This part holds the bearing at the free end of a machine tool's ball screw. The bearing must slide along the axis as the screw warms. Sizes run from the middle of the base: x across, y along the screw, z up.

- Bearing: outside diameter 61.987 to 62.000 mm, 16 mm wide, axis at x 0, z 51. It slides 3.4 mm either way from y 0 and may leave at either side.
- Locating shoulder on the bed: touches either end, at x 64 or -64. Axis true to base and ends within 0.02 mm, the bearing's play aside.
- Bed mounting: two M12 socket screws from above at x ±51, y 0; heads 18 mm across, 12 mm high, to be sunk.
- Wall mounting instead: four M10 screws along y, at x ±51, z 51 and 18.
- Radial load: 11.3 kN once, any direction, without yielding.
- Room: z up to 100, y within ±18.
- Indoors, lightly oiled.
- 3,000 a year.

The bearing has to slide and may leave at either side, so the seat is a plain through bore, 62 H7, with 1 mm lead-in chamfers. At 32 mm thick, the block covers the bearing for 8 mm of travel either way.

An upward 11.3 kN bends the 7 mm wall over the seat. As a fixed beam 62 mm long it sees 87,600 / 261 = about 335 MPa. Cold-drawn C45 steel yields above 340 MPa; grey iron with a strength of 250 MPa would not do.

The block is milled from flat bar. Seat and both ends are finished in one clamping, and the base is ground last from the seat, which is how the 0.02 mm is to be held.

Beside the crown the top steps down to 78 mm, which shortens the 14 mm foot holes. Counterbores of 20 x 13 mm sink the heads by 1 mm. The 11 mm face holes cross the foot holes, which is harmless because only one set is used.

Black oxide adds about 1 micron and holds oil.

The model, in CadQuery:

```python
"""Housing."""

import cadquery as cq

WIDTH = 128
HEIGHT = 89
THICK = 32
SHOULDER_Z = 78
CROWN_W = 76  # the raised middle
ROOT_R = 0.8  # between crown and shoulder
AXIS_Z = 51
SEAT_D = 62.02  # housing seat 6206, 62 H7, straight through; the bearing slides in it
HOLE_PITCH = 102  # foot holes and face holes alike, so they cross
FOOT_HOLE_D = 14  # for ISO 4762 M12
CBORE_D = 20
CBORE_DEPTH = 13
FACE_HOLE_D = 11  # for M10
FACE_HOLE_DROP = 33  # the upper pair is level with the axis
EDGE_CHAMFER = 0.8
SEAT_CHAMFER = 1
HOLE_CHAMFER = 0.5
FOOT_HOLES_X = (-HOLE_PITCH / 2, HOLE_PITCH / 2)
FACE_HOLES = [(x, z) for x in FOOT_HOLES_X for z in (AXIS_Z, AXIS_Z - FACE_HOLE_DROP)]

outline = [
    (-WIDTH / 2, 0),
    (WIDTH / 2, 0),
    (WIDTH / 2, SHOULDER_Z),
    (CROWN_W / 2, SHOULDER_Z),
    (CROWN_W / 2, HEIGHT),
    (-CROWN_W / 2, HEIGHT),
    (-CROWN_W / 2, SHOULDER_Z),
    (-WIDTH / 2, SHOULDER_Z),
]
housing = (
    cq.Workplane("XZ", origin=(0, THICK / 2, 0))
    .polyline(outline)
    .close()
    .extrude(THICK)
    .edges("|Y exc (<X or >X or >Z)")
    .fillet(ROOT_R)
    .edges("|Y and (<X or >X or >Z)")
    .chamfer(EDGE_CHAMFER)
    .faces("|Y")
    .edges()
    .chamfer(EDGE_CHAMFER)
)

# Foot holes, counterbored from the shoulders
housing = (
    housing.copyWorkplane(cq.Workplane("XY", origin=(0, 0, SHOULDER_Z)))
    .pushPoints([(x, 0) for x in FOOT_HOLES_X])
    .cboreHole(FOOT_HOLE_D, CBORE_D, CBORE_DEPTH)
    .edges("%CIRCLE")
    .filter(lambda e: abs(e.Center().z - SHOULDER_Z) < 0.01)
    .chamfer(HOLE_CHAMFER)  # the mouths in the ground base are only deburred
)

# Bearing seat
front = cq.Workplane("XZ", origin=(0, -THICK / 2, 0))
housing = (
    housing.copyWorkplane(front)
    .pushPoints([(0, AXIS_Z)])
    .hole(SEAT_D)
    .edges("%CIRCLE")
    .filter(lambda e: abs(e.radius() - SEAT_D / 2) < 0.01)
    .chamfer(SEAT_CHAMFER)
)

# Face holes
housing = (
    housing.copyWorkplane(front)
    .pushPoints(FACE_HOLES)
    .hole(FACE_HOLE_D)
    .edges("%CIRCLE")
    .filter(lambda e: abs(e.radius() - FACE_HOLE_D / 2) < 0.01)
    .chamfer(HOLE_CHAMFER)
)

result = housing
```
